A floating table turns about a king pin, and that pin must also slide across a plate beneath. This piece sits between pin and plate.

Datum: the plate's underside, z = 0.

- Plate: steel, 22 mm thick, with a slot 160 mm long and 40 mm wide. The slot's corners have a 7 mm radius.
- Pin: hardened and tempered steel, 23.95 mm diameter, between two shoulders at z = -2 and z = 26 mm.
- Slide: ±50 mm along the slot, ended by the piece itself. Turn: ±2° about the pin.
- Side force: about 1 kN, at walking pace or slower.
- It must run with little play and no regular greasing, and must not be pinched between the shoulders.
- 24 a year.

Two slow movements meet here, a slide and a slight turn, both against steel. Phosphor bronze runs on steel with little lubrication, and it wears in place of the pin and the large plate.

The length follows from the travel: 160 - 2 x 50 = 60 mm, so the block's ends are the stops. Its width is 39.9 mm, for 0.1 mm of play in the slot. The corners have an 8 mm radius, larger than the slot's 7 mm, so the ends meet the slot on their flats.

The height is 27.5 mm. That leaves 0.5 mm between the shoulders and fills the plate's full 22 mm of thickness. On the 44 mm flat of each flank, 1 kN gives 1 MPa.

The 24 mm bore is reamed and has a 0.5 mm lead-in at the top, where the pin enters. The block is milled from plate.

The part in CadQuery (millimetres):

```python
"""Slide shoe. Here z = 0 is the block's underside, which rests on the pin's lower shoulder, 2 mm below the plate's underside."""

import cadquery as cq

SLIDE_T = 22
FLOAT_PIN_D = 24
SHOE = (60, 40)
LEAD_IN = 0.5
RUN = 0.05

FLOAT_PIN_NECK = SLIDE_T + 6  # the shoulders stay clear of the slide plate while the loaded fixture sags by 2
SHOE_H = FLOAT_PIN_NECK - 0.5

shoe = (
    cq.Workplane("XY")
    .box(SHOE[0], SHOE[1] - 2 * RUN, SHOE_H, centered=(True, True, False))
    .edges("|Z")
    .fillet(8)
    .faces(">Z")
    .workplane()
    .cskHole(FLOAT_PIN_D, FLOAT_PIN_D + 2 * LEAD_IN, 90)
)

result = shoe
```
